A knob-driven lock on a welding table pushes a ramped pin over a shoe. Your part guides the pin and gives the knob's screw its thread.

It sits in a mild steel block, 19.05 mm thick, in an 18 H7 bore whose nearest free face is 13 mm from its axis. Measure from the block's mid-plane, positive toward the knob:
- Pin, 11.95 mm, starting at −16.5 and sliding 4 mm toward the knob.
- Return spring, 15 mm outside, between +11.5 and the pin's 15.2 mm head at +22.5.
- Screw M18 × 2.5, its tip at +25.5 when locked; its thread then ends at +46.5, with a plain 18 mm shank beyond, and the knob's back is at +63.5.
- Shoe stem, 9.9 mm, rising into the pin from below at 0.

The screw pushes the pin with 1.07 kN, and the reaction pulls your part out of the block toward the knob. The welder should see when the lock is open. Yearly need: 300.

Everything here lies on one axis, so it is a turned sleeve, 71 mm long, with one cross hole and one step milled in.

The thrust pulls it away from its shoulder, so the fit alone must hold it. The seat is 18.04 js6 in 18 H7, which gives 0.016 to 0.046 mm of interference. At the loosest, with the block taken as a ring of only 26 mm, that is about 35 MPa over some 980 mm²; with friction of 0.07 it holds 2.4 kN, against 1.07. At the tightest, with the block as a stiffer 34 mm ring, the pressure is near 120 MPa, and the 12 mm bore sees 2 × 120 × 18² / (18² − 12²) = 430 MPa. Mild steel would yield, hence 42CrMo4.

Beyond the block it grows to 21 mm, leaving 1.5 mm outside the M18 thread. The thread is 20 mm long, with a plain 15.5 mm chamber before it for the spring. The pin's head slides inside the thread's core.

An 11 mm window lets the shoe's stem in. The last 6 mm is cut to half round, so the screw's thread shows there when the lock is open.

The part in build123d (millimetres):

```python
"""Lock sleeve, along Z toward the knob: the block's mid-plane lies at z = LOCK_X, and Y is up."""

from build123d import *

PITCH = {3: 0.5, 4: 0.7, 5: 0.8, 6: 1, 8: 1.25, 10: 1.5, 18: 2.5}
PRESS = 0.04
LOCK_X = 78.5
LOCK_BLOCK = (19.05, 54, 34)
SLEEVE_D, SLEEVE_SEAT, SLEEVE_FROM, SLEEVE_TO, LOCK_STEP = 21, 18, 60, 131, 6
LOCK_THREAD = 18
SLEEVE_THREAD = (100, 120)
SLEEVE_MOUTH = 18.5
SLEEVE_WINDOW = 11
LOCK_PIN_D = 12
LOCK_SPRING_FROM = 90
UP = (Align.CENTER, Align.CENTER, Align.MIN)


def half_section(*corners):
    """The half section of a round piece about Z. A corner is (diameter, z) or (diameter, z, chamfer)."""
    with BuildSketch() as flat:
        Polygon(*[(corner[0] / 2, corner[1]) for corner in corners], align=None)
        for d, z, *size in corners:
            if size:
                chamfer(flat.vertices().sort_by_distance((d / 2, z, 0))[0], size[0])
    return Plane.XZ * flat.sketch


def tap_drill(d):
    return round(d - PITCH[d] + 0.01, 1)


LOCK_SHOULDER = LOCK_X + LOCK_BLOCK[0] / 2

seat, room, (start, end) = SLEEVE_SEAT + PRESS, tap_drill(LOCK_THREAD), SLEEVE_THREAD
with BuildPart() as part:
    revolve(half_section((LOCK_PIN_D, SLEEVE_FROM, 0.3), (seat, SLEEVE_FROM, 0.8), (seat, LOCK_SHOULDER), (SLEEVE_D, LOCK_SHOULDER), (SLEEVE_D, SLEEVE_TO, 0.3),
                         (SLEEVE_MOUTH, SLEEVE_TO), (SLEEVE_MOUTH, end), (LOCK_THREAD, end), (LOCK_THREAD, start), (room, start), (room, LOCK_SPRING_FROM),
                         (LOCK_PIN_D, LOCK_SPRING_FROM)), Axis.Z)
    with Locations(Location((0, 0, LOCK_X), (90, 0, 0))):  # the shoe reaches the pin through it
        Cylinder(SLEEVE_WINDOW / 2, SLEEVE_D, align=UP, mode=Mode.SUBTRACT)
    with Locations((0, 0, SLEEVE_TO - LOCK_STEP)):  # the screw's thread shows in this step when the lock is open
        Box(SLEEVE_D, 2 * SLEEVE_D, LOCK_STEP, align=(Align.MAX, Align.CENTER, Align.MIN), mode=Mode.SUBTRACT)

result = part.part
```
